This tray carries nine pegs, 30 mm long and 4.6 mm thick, in a drawer between partitions 38.6 mm apart and plates 30 mm apart. From the middle of its front edge at floor level, when shut: the rear wall is 78 mm back and holds an 8 x 2 mm magnet at 15 mm height, sunk 0.2 mm; the top plate reaches 10.8 mm forward; a 3 mm stop screw stands 6 mm out of the floor, 2.5 mm back; and an M3 knob screw with a head 5.6 mm across passes forward through the front at 15 mm height. A mahogany drawer front, 38 x 29 x 4 mm, is glued to the tray's front face. All pegs must come within reach of a fingertip, the catch must let go at 6 N or less, and either stop may take 100 N; 1,000 a year, at 30 to 65 % humidity.

Pegs lying flat in a box are hard to pick up, so here they bridge a trough. The tray is routed from a mahogany block, 38 x 78 x 29.5 mm, grain front to back. That leaves 0.3 mm a side for swelling and 0.5 mm above, so the top plate limits tipping.

A well 32 x 59 x 9 mm has nine slots, 1 mm deep at 4.8 mm pitch, across a trough 20 mm wide and 19.5 mm deep from the top.

The last slot clears the top plate after 58 mm. A groove underneath, 5 mm wide, 7 mm deep and 72 mm long, meets the screw at 72 - 4 = 68 mm. That gives a fingertip 10 mm and keeps 20.8 mm of tray between the plates. Above the groove 3 mm of floor remains.

The 16 mm back takes a magnet sunk 1 mm. With the 1.2 mm gap I estimate 4 N, to be tested. The front wall is 3 mm, with a 3.4 mm screw hole.

The part in OpenSCAD (millimetres):

```openscad
// Drawer tray.

$fn = 96;
eps = 0.01;

ROOM_H = 30;
CASE_W = 88;
WALL_T = 6;
GLUE_GAP = 0.1;  // a side
LID_T = 4;
FRONT_W = 38;
DRAWER_HEADROOM = 0.5;
DRAWER_TRAVEL = 68;  // bares all slots and a finger's room behind them; a quarter of the tray stays between the plates

// the well also takes loose pegs on top of the row
TRAY_WALL = 3;
TRAY_BACK = 16;
WELL_DEPTH = 9;
WELL_R = 3;

// the pegs bridge the trough, so that a finger gets under them
TROUGH_W = 20;
TROUGH_DEPTH = 19.5;
TROUGH_R = 6.5;

// one round-bottomed slot a peg
SLOTS = 9;
SLOT_L = 31.5;
SLOT_R = 2.5;
SLOT_DEPTH = 1;
SLOT_PITCH = 4.8;

STOP_D = 3;
STOP_Y = -37.5;

// under the tray; its end meets the stop screw
STOP_GROOVE_W = 5;
STOP_GROOVE_DEPTH = 7;

BOLT_CLEAR_D = 3.4;

// neodymium disc 8 x 2, N35; unlike poles face each other
MAGNET_D = 8;
MAGNET_T = 2;
TRAY_MAGNET_SUNK = 1;  // this pair is pulled straight apart; the gap eases it to about 4 N

REAR_Y = CASE_W / 2 - WALL_T;
LID_Y = LID_T - CASE_W / 2;  // back of the drawer front; like STOP_Y and REAR_Y, from the middle of the box
POCKET_D = MAGNET_D + 2 * GLUE_GAP;

TRAY_W = FRONT_W;
TRAY_L = REAR_Y - LID_Y;
TRAY_H = ROOM_H - DRAWER_HEADROOM;

WELL_W = TRAY_W - 2 * TRAY_WALL;
WELL_L = TRAY_L - TRAY_WALL - TRAY_BACK;

// from the tray's front to the well's middle and the first slot
WELL_Y = TRAY_WALL + WELL_L / 2;
SLOT_Y = TRAY_WALL + WELL_R;

STOP_GROOVE_L = STOP_Y + STOP_D / 2 + DRAWER_TRAVEL - LID_Y;
TRAY_POCKET_DEPTH = MAGNET_T + TRAY_MAGNET_SUNK;

module peg_slot() {
    middle = SLOT_L / 2 - SLOT_R;
    rotate([0, 90, 0])
        rotate_extrude()
            intersection() {
                hull()
                    for (y = [-middle, middle])
                        translate([0, y]) circle(r = SLOT_R);
                translate([0, -SLOT_L / 2]) square([SLOT_R, SLOT_L]);
            }
}

module well(width, depth, radius) {
    translate([0, WELL_Y, TRAY_H - depth])
        linear_extrude(depth + eps)
            offset(r = radius)
                square([width - 2 * radius, WELL_L - 2 * radius], center = true);
}

module stop_groove() {
    translate([0, 0, -eps])
        linear_extrude(STOP_GROOVE_DEPTH + eps)
            hull() {
                translate([-STOP_GROOVE_W / 2, -eps]) square([STOP_GROOVE_W, eps]);
                translate([0, STOP_GROOVE_L - STOP_GROOVE_W / 2]) circle(d = STOP_GROOVE_W);
            }
}

module tray() {
    difference() {
        translate([-TRAY_W / 2, 0, 0]) cube([TRAY_W, TRAY_L, TRAY_H]);

        well(WELL_W, WELL_DEPTH, WELL_R);
        well(TROUGH_W, TROUGH_DEPTH, TROUGH_R);

        for (i = [0 : SLOTS - 1])
            translate([0, SLOT_Y + i * SLOT_PITCH, TRAY_H - WELL_DEPTH - SLOT_DEPTH + SLOT_R])
                peg_slot();

        stop_groove();

        translate([0, -eps, ROOM_H / 2])
            rotate([-90, 0, 0])
                cylinder(d = BOLT_CLEAR_D, h = TRAY_WALL + 2 * eps);

        translate([0, TRAY_L - TRAY_POCKET_DEPTH, ROOM_H / 2])
            rotate([-90, 0, 0])
                cylinder(d = POCKET_D, h = TRAY_POCKET_DEPTH + eps);
    }
}

tray();
```
